Where the wires of a robot joint leave its central steel tube, they bend and twist over the tube's end. Something must guard them there. Datum: the front face of the output flange, on the joint axis.

- Flange bore: Ø17, free for 2 mm below the face. There the steel tube begins, with a 15 mm bore and a 1 mm wall.
- Screw heads sit in counterbores round the bore; the face is free out to Ø19.5.
- The wires have thin PTFE insulation, turn by up to ±175° and lean against the mouth at every move. They must not touch the steel edge.
- At least 13.5 mm must stay clear for them.
- It must stay put without screws, for the life of the arm.
- 0 to 45 °C, some grease.
- 3,000 a year.

A 1 mm steel wall has no room for a proper bend radius, so the wires get a bell mouth of their own. PA6 is smooth and tough against PTFE insulation, and a piece this small and round is easily moulded.

The bore is 14.6 mm, 0.2 mm inside the steel all round, so a wire that leans over touches plastic first. At the mouth the inner edge is rounded 1.5 mm. That takes most of the 2.15 mm between the bore and the outside of the lip. The bore's other edge, at the end of the neck, stands 0.2 mm into the way of wires that lie along the tube. Left sharp, it would chafe their insulation. It is rounded 0.3 mm, so the round begins 0.1 mm outside the tube's bore and the wires meet no corner.

The lip is Ø18.9 and stands 1.8 mm proud, clear of the screw counterbores. It rests on the flange's face and sets the depth. The neck below it reaches 1.8 mm into the 2 mm recess, so it never stands on the tube's end. It is 0.05 mm smaller in radius than the bore, which leaves room for a film of epoxy.

The model, in build123d:

```python
"""Large mouth bush. z = 0 on the output flange's front face and runs out of the flange, against the joint's own z below."""

from math import dist
from build123d import *

class Large:
    """J1 to J3. z runs from the seam toward the cap, x toward the side port."""
    name = "Large"
    radius, length, port_z, port_x, trim_width = 58, 137, 73, 65, 10
    wall, skirt_r, port_ring, web, web_r, web_hole, web_dowel = 4, 55, 12, (47, 53), 48.5, 4.8, 5
    lugs, lug_angle, lug_r, peg_r = 5, 90, 52.5, 51.4
    bolts, bolt, bolt_length, bolt_r, bolt_z, dowel = 10, 4, 12, 50, 19, 4
    spigot_r, spigot, rim_r, rim, hub_r, hub_z, pilot_r = 44, 3, 54, 3, 22, 9.5, 10  # output flange
    hub_bolt, hub_bolt_length, hub_bolt_r, hub_bolt_z = 6, 16, 15, 2
    tube_r, tube_bore_r, tube_bearing, tube_seal = 8.5, 7.5, (17, 23, 4), (17, 23, 3)
    gear_r, spline_z, gear_end, teeth_z, ring_r, cup_r, boss_r, boss_end = 42.5, 9.5, 43.5, 33.5, 33.5, 31.2, 20, 17.5  # CSG-25 cup set, its closed end inside the output bearing
    race_r, race_z, roller, ring_z = 43.75, 13, 4.4, 19.5  # output bearing
    gear_bolts, gear_bolt_length, gear_bolt_r, gear_bolt_grip = 12, 40, 37.5, 6.5
    screw, cam_screw_length, cam_screw_r, plate_screw_length, brake_screw_length = 3, 8, 14.5, 8, 10
    carrier_r, lobe_r, lobe_z, motor_z, carrier_end, gap_width, gap_angle = 44, 52, 39, 53.5, 89.5, 12, 10
    shaft_z, shaft_bore_r, rotor_seat_r, flat = 39, 9.75, 14, 0.7
    front_bearing, rear_bearing, shaft_seal = (35, 44, 5), (25, 37, 7), (35, 41, 3)
    clip, clip_groove, clip_back, clip_lug, clip_eye = 1.2, 23.9, 3, 4.4, 2  # DIN 471 for the rear bearing
    stator_r, rotor_r, stack, winding, winding_r = 38, 26, 24, 4, 35.5  # 1.6 N m asks 15.7 kPa of this air gap, which a shut motor gives for long
    plate_end, plate_screw_r, post_r, lead_r = 93, 41, 35.5, 33
    brake_r, brake_end, brake_screw_r, brake_recess, brake_torque = 31, 105, 27, 33.5, 1.5
    code_r, board_r, tie_angle = 20, 48, 0
    plugs = {"J1": ("XT30", 43, -38, 180), "J2": ("XT30", 16, 52), "J3": ("GH5", 13, 0), "J4": ("GH5", 41, 25), "J5": ("MR30", 15, 180),
             "J6": ("SH2", 43, 194), "J7": ("PH2", 42, 103), "J8": ("SH4", 43, 75), "J9": ("SH5", 43, 285)}  # housing, radius and angle
    rated, peak, motor_watts, brake_watts = 115, 150, 500, 6  # 1.6 N m x 100 x 72%; the gear bears 140 N m on average and 204 at peaks


TUBE_STEP = 1.5
BUSH_SEAT, BUSH_NOSE, BUSH_LIP = 2, 1.8, 1
BOND = 0.05


def chamfered(points):
    """The corners of an outline; a third number breaks that corner by so much."""
    out = []
    for k, (r, z, *size) in enumerate(points):
        if not size:
            out.append((r, z))
            continue
        for other in (points[k - 1], points[(k + 1) % len(points)]):
            share = size[0] / dist((r, z), other[:2])
            out.append((r + (other[0] - r) * share, z + (other[1] - z) * share))
    return out


def half_section(points, rounds=(), plane=Plane.XZ):
    """A sketch of (radius, z) corners to revolve; rounds pairs a corner's number with its radius."""
    with BuildSketch(plane) as section:
        with BuildLine():
            Polyline(*chamfered(points), close=True)
        make_face()
        for corner, radius in rounds:
            fillet(section.vertices().sort_by_distance((*points[corner][:2], 0))[0], radius)
    return section.sketch


j = Large

inner, seat = j.tube_bore_r - 0.2, j.pilot_r - TUBE_STEP - BOND
with BuildPart() as part:
    revolve(half_section([(inner, 0.2 - BUSH_SEAT), (seat, 0.2 - BUSH_SEAT, 0.2), (seat, 0), (seat + BUSH_LIP, 0), (seat + BUSH_LIP, BUSH_NOSE), (inner, BUSH_NOSE)],
                         rounds=[(0, 0.3), (4, 0.5), (5, 1.5)]))

result = part.part
```
